A robot's wrist rolls through 344° and needs a solid end stop at both ends of that range. The stop on the fixed side is a pin; we need the piece on the turning side that meets it.

Datum: the crossing of the wrist's roll and pitch axes.
- Turning side: a flat parallel to the roll axis, 22 mm from it, about 13 mm high (centred on the datum) and 31 mm wide. It can be tapped.
- Fixed side: an end face 32 mm below the datum. A 3 mm steel pin stands 2.5 mm out of it, 24 mm from the roll axis.
- The same flanks must stop it in both directions, 172° either way from opposite the pin.
- Peak torque at the stop 11.6 N m.
- One per robot, 12 a year.

At a radius of 24 mm, 11.6 N m presses on the pin with 483 N, and that force acts some 29 mm below the lug's screws. So the lug is a tapered plate, 4 mm thick: 20 mm wide at the flat and 3.7 mm at the tip.

The range sets the tip's width. At 172° the pin's centre is 24 × sin 8° = 3.34 mm to the side; less its radius of 1.5 mm, half the tip is 1.84 mm. The tip ends 0.3 mm above the fixed face, so it meets 2.2 mm of the pin.

Bending in the taper peaks at about 105 MPa just above the tip. 7075 leaves a wide margin for arriving at speed. Two M3 countersunk screws, 10 mm apart, carry the 13.8 N m at the root as about 1.4 kN each, which makes them the most heavily loaded part of the stop. It is milled from a small block.

CAD program (CadQuery, mm):

```python
"""Roll lug."""

import math
import cadquery as cq

WRIST_ROLL_LIMITS = (-273, 71)
FOREARM = 300
LUG_X = 22
LUG_T = 4
NOSE_TOP = 268
LUG_BOLTS = [(y, -2) for y in (-5, 5)]
CLEARANCES = {2: 2.4, 2.5: 2.9, 3: 3.4, 4: 4.5, 5: 5.5, 6: 6.6, 8: 9, 10: 11}

tip = (LUG_X + LUG_T / 2) * math.sin(math.radians(180 - (WRIST_ROLL_LIMITS[1] - WRIST_ROLL_LIMITS[0]) / 2)) - 1.5
end = NOSE_TOP - FOREARM + 0.3
half = [(tip, end), (tip, end + 3), (10, -8), (10, 4)]

lug = (
    cq.Workplane("YZ", origin=(LUG_X, 0, 0))
    .polyline(half + [(-y, z) for y, z in half[::-1]])
    .close()
    .extrude(LUG_T)
    .faces(">X")
    .workplane(origin=(0, 0, 0))
    .pushPoints(LUG_BOLTS)
    .cskHole(CLEARANCES[3], 2 * 1.12 * 3, 90)  # ISO 10642 head
)

result = lug
```
